This is the end fitting of a drone's detachable leg, bonded to a carbon rod of 10 mm outside diameter. It slides into a plastic socket whose floor is the datum. The bore is 13.0 mm, parallel from 4 mm above the floor to the mouth at 41.5 mm. On one side the socket has windows up to 1.5 mm and from 11.3 to 18.6 mm; the ring between them is closed. A latch nose enters through the upper window. Its holding face is 12.1 mm above the floor, it reaches to 4.8 mm from the axis, and it is 2.9 mm thick where it enters the fitting. A hard landing bends the leg with 23 N·m at the mouth. The leg is pulled out by hand, often muddy. The need is 480 a year.

With 23 N·m at the socket's mouth, strength comes first. I turn the piece from 7075, 12.8 mm in diameter for 0.2 mm of play and 49 mm long. The rod sits in a 10.2 mm bore over the outer 31 mm, with a 0.1 mm gap for adhesive. At the mouth the metal alone sees 23,000 / 123 mm³ = 187 MPa, against a yield of about 500.

The nose tapers by 2 mm on the radius over 5 mm. It therefore bears on the closed ring and not on the edge of the lower window.

The latch groove runs from 11.5 to 16.5 mm and is 9.6 mm in diameter. Inside, the core is drilled to 7 mm to save mass. The nose bears with 23 N·m / 36.5 mm = 630 N, which gives 630 x 11.5 / 62 mm³ = 117 MPa at the groove.

The model, in OpenSCAD:

```openscad
// Ferrule.

$fn = 96;

ROD_D = 10;
ROD_START = 28;
FERRULE_D = 12.8;
FERRULE_START = 10;
FERRULE_LENGTH = 49;
FERRULE_NOSE = [2, 5];  // the nose's taper and length
FERRULE_GROOVE = 11.5;
FERRULE_GROOVE_W = 5;
FERRULE_GROOVE_D = 9.6;
FERRULE_CORE = [7, 3];
GLUE_GAP = 0.1;

// The (radius, height) outline of a round piece.
module ferrule_outline() {
    outer = FERRULE_D / 2;
    bore = ROD_D / 2 + GLUE_GAP;
    floor_z = ROD_START - FERRULE_START;
    core = FERRULE_CORE[0] / 2;
    end = FERRULE_CORE[1];

    polygon([
        [0, 0],
        [outer - FERRULE_NOSE[0], 0],
        [outer, FERRULE_NOSE[1]],
        [outer, FERRULE_LENGTH - 0.3],
        [outer - 0.3, FERRULE_LENGTH],
        [bore, FERRULE_LENGTH],
        [bore, floor_z],
        [core, floor_z],
        [core, end],
        [0, end]
    ]);
}

module ring(outer, inner, height) {
    rotate_extrude()
        translate([inner / 2, 0])
            square([(outer - inner) / 2, height]);
}

difference() {
    rotate_extrude()
        ferrule_outline();
    translate([0, 0, FERRULE_GROOVE])
        ring(FERRULE_D + 1, FERRULE_GROOVE_D, FERRULE_GROOVE_W);
}
```
